Water and disinfectant drip from the edge of the robot's lid, at radius 183.5. Below lies an open gap between a black neck and the white body, with electronics inside. Close that gap; the closure will be seen, and should look like part of the neck.

Zero height is the top of the body's rim, and radii are from the robot's axis, in mm. The rim's top face runs from 187.6 to 191.2. The neck's outside is at 165.3 there, and its air vents begin about 3.5 above. At the front, between x = ±96, the neck is cut away up to 2.2 above zero; its lower edge there has a radius of 166.5. At the front (negative y) a screen housing takes the place of the rim; its top edge stays at least 2.3 below zero, and rolls away ahead of y = −170. It is highest at y = −171.3, and behind that slopes back to a flat wall of the body, whose top is at zero, from y = −162.9 to −159.8.

Neck and body are formed plastic and vary by some tenths. The neck is lifted off for service, and the closure should come with it. 200 a year.

The gap is 22 mm wide and its edges vary, so a soft apron suits it better than a rigid ring. EPDM is black already and stands water and dilute disinfectant.

It is a flat ring cut from 2 mm sheet by laser, with no mould. The bore has a radius of 165.3 and is bonded to the neck, so both lift off together. The outer radius is 190.5: it covers nearly 3 mm of the rim and stops 0.7 short of the body's outside. Set 0.3 mm into the rim's height, the edge bears with a light pressure that takes up small errors.

At 2 mm thick, the top stays below the neck's vents. At the front the ring is cut straight at y = −174, 2.7 mm ahead of the housing's highest line, so what runs off it flows on forward. Cut at y = −170, where the housing's top begins to roll away, it would end 1.3 mm behind that line, and the water would flow back toward the body. A strip of 8.7 mm is left there, which passes 2 mm over the housing without touching it.

Between x = ±96 the neck's edge stands 0.5 mm above the ring, so the bore has nothing to bond to there: a bead of black elastic sealant that holds on EPDM fills that gap. It is laid and cures with the neck off the robot, so that it cannot stick to the body, and it lifts off with the neck.

From x = ±83 to ±99 the ring's round edge lies behind the housing's highest line, and the straight cut does not help there. The screen housing's designer is therefore asked for a 3 mm bead of elastic sealant along the joint between the housing's top and the body, over its whole width, laid before the neck goes on. What gathers there then runs off over the housing, which is lower than the body's wall. Without that bead the front does not keep water out.

The model, in build123d:

```python
"""Shoulder seal. An apron: its bore is bonded to the neck ring and its edge presses on the body's rim, so that what drips off the lid runs down outside. z = 0 is its underside, 0.3 below the top of the rim."""

from build123d import *

SHOULDER_SEAL_R = (165.3, 190.5)  # at the front a bead of sealant joins the bore to the neck's edge, 0.5 above
SHOULDER_SEAL_FLAT = -174  # ahead of the screen housing's highest line, at -171.3
SHOULDER_SEAL_T = 2


def circles(spots):
    return [Face(Wire.make_circle(d / 2, Plane((x, y, 0)))) for x, y, d in spots]


def flat(face, thickness, holes=()):
    """A piece of sheet: its outline less its round holes."""
    with BuildPart() as p:
        with BuildSketch():
            add(face)
            if holes:
                add(circles(holes), mode=Mode.SUBTRACT)
        extrude(amount=thickness)
    return p.part


inner, outer = SHOULDER_SEAL_R
with BuildSketch() as s:
    Circle(outer)
    with Locations((0, SHOULDER_SEAL_FLAT)):
        Rectangle(2 * outer, outer, align=(Align.CENTER, Align.MAX), mode=Mode.SUBTRACT)

result = flat(s.sketch, SHOULDER_SEAL_T, [(0, 0, 2 * inner)])
```
